- Closes the upper end of an air-filled muscle, hangs it on a pin and lets the air in.
- Distances run from the pin's axis along the muscle.
- Fork: 8.4 mm wide, rounded to 12 mm about the pin; pin 7.96 mm. The muscle swings in it.
- Muscle: latex tube of 13 mm outside and 11.5 mm bore under a 0.5 mm braid, crimped with a ferrule 10 mm long and 17 mm outside. Its free length begins 34 mm from the pin.
- Air: 4.5 bar through an M5 elbow with a flat gasket, pointing to the rear, square to the pin.
- Pull: 910 N at most, borne by the braid.
- No thread that carries the pull may also have to hold air.
- Yearly need: 4.

Eye, body and spigot are one piece of 6061-T6, so the only thread that holds air is the elbow's. It is turned from 19 mm bar, then milled and drilled.

The top is a ball, flattened to an eye 8 mm thick for the 8.4 mm fork. The flats run 14 mm down, so the full body starts 2 mm outside the fork's round end.

The spigot does two jobs in 10 mm. Next to the body is a groove of 9 mm, and beyond it a ridge of 13 mm; the crimped ferrule locks the braid behind this ridge. Then comes a smooth land of 11.8 mm, which stretches the tube by 0.3 mm and seals it.

A 4 mm air hole from the tip meets the M5 port, whose milled flat seats the gasket. The groove round that hole is the smallest section at 51 mm², and carries 910/51 = 18 MPa.

The model, in FreeCAD:

```python
"""Upper terminal."""

import math
import FreeCAD as App
import Part
from FreeCAD import Vector

BREAK = 0.4  # lead-in on bores and shaft ends
PITCH = {2.5: 0.45, 3: 0.5, 4: 0.7, 5: 0.8, 6: 1}
PIN_D = 8
TUBE_D = 13
TERMINAL_D = 19
TERMINAL_L = 10
EYE_T = 8
TANG_L = 14
SPIGOT_L = 10
GROOVE_D = 9
GROOVE_W = 3
LAND_D = 11.8
LAND_L = 5.5
PORT_IN, PORT_FLAT, PORT_TAP_DEEP, PORT_DEEP, AIR_D = 5, 8.3, 5.2, 7.3, 4  # M5 port to ISO 16030, on a flat for its gasket
AIR_DEEP = SPIGOT_L + PORT_IN + AIR_D / 2


def turned(outline):
    """Solid turned about Z from the (diameter, z) corners of its half section."""
    points = [Vector(d / 2, 0, z) for d, z in outline]
    half = Part.Face(Part.makePolygon(points + points[:1]))
    return half.revolve(Vector(0, 0, 0), Vector(0, 0, 1), 360)


def drilled_deep(thread, depth):
    """Full-diameter depth of the drilled hole under a blind thread."""
    return depth + 2 * PITCH[thread]


def blind(diameter, depth, at, along):
    """A drilled hole with its point, as a solid to take away."""
    point = diameter / 2 / math.tan(math.radians(59))
    hole = turned([(0, 0), (diameter, 0), (diameter, depth), (0, depth + point)])
    hole.Placement = App.Placement(at, App.Rotation(Vector(0, 0, 1), along))
    return hole


def tapped(thread, depth, at, along, drilled=None):
    """A blind thread at its major diameter over its tapping hole, as a solid to take away."""
    core, deep = thread - PITCH[thread], drilled or drilled_deep(thread, depth)
    point = core / 2 / math.tan(math.radians(59))
    hole = turned([(0, 0), (thread, 0), (thread, depth), (core, depth), (core, deep), (0, deep + point)])
    hole.Placement = App.Placement(at, App.Rotation(Vector(0, 0, 1), along))
    return hole


def spigot(z, way):
    """Corners of a terminal's spigot from the shoulder z to its face: groove, ridge and land."""
    ridge = SPIGOT_L - LAND_L
    steps = [(GROOVE_D, 0), (GROOVE_D, GROOVE_W), (TUBE_D, GROOVE_W), (TUBE_D, ridge), (LAND_D, ridge), (LAND_D, SPIGOT_L - BREAK), (LAND_D - 2 * BREAK, SPIGOT_L)]
    return [(d, z + way * h) for d, h in steps]


def eye_flats(length):
    """What is milled from both sides of a ball end to leave its eye, as far as length from the pin."""
    return [
        Part.makeBox(2 * TERMINAL_D, TERMINAL_D, length + TERMINAL_D, Vector(-TERMINAL_D, y, -length))
        for y in (-EYE_T / 2 - TERMINAL_D, EYE_T / 2)
    ]


def air_way(shoulder, way, turn=0):
    """The hole from the spigot's face, the port that meets it and the port's flat, as a solid to take away; turn: the port's, from behind."""
    port = shoulder - way * PORT_IN
    middle = shoulder - way * TERMINAL_L / 2
    air = Part.makeBox(
        TERMINAL_D, TERMINAL_D, TERMINAL_L,
        Vector(-PORT_FLAT - TERMINAL_D, -TERMINAL_D / 2, middle - TERMINAL_L / 2),
    )
    air = air.fuse(tapped(5, PORT_TAP_DEEP, Vector(-PORT_FLAT, 0, port), Vector(1, 0, 0), PORT_DEEP))
    air = air.fuse(blind(AIR_D, AIR_DEEP, Vector(0, 0, shoulder + way * SPIGOT_L), Vector(0, 0, -way)))
    return air.rotated(Vector(0, 0, 0), Vector(0, 0, 1), turn)


def upper_face(tang):
    return tang + TERMINAL_L + SPIGOT_L


def upper_terminal_outline(tang):
    return [(TERMINAL_D, 0), (TERMINAL_D, -tang - TERMINAL_L), *spigot(-tang - TERMINAL_L, -1)]


tang = TANG_L
turn = 0

terminal = turned([(0, 0), *upper_terminal_outline(tang), (0, -upper_face(tang))])
ball = Part.makeSphere(TERMINAL_D / 2, Vector(0, 0, 0), Vector(0, 0, 1), 0, 90, 360)
terminal = terminal.fuse(ball).removeSplitter()
for flat in eye_flats(tang):
    terminal = terminal.cut(flat)
pin_hole = Part.makeCylinder(PIN_D / 2, 2 * TERMINAL_D, Vector(0, -TERMINAL_D, 0), Vector(0, 1, 0))
terminal = terminal.cut(pin_hole)
terminal = terminal.cut(air_way(-tang - TERMINAL_L, -1, turn))

result = terminal.removeSplitter()
Part.show(result)
```
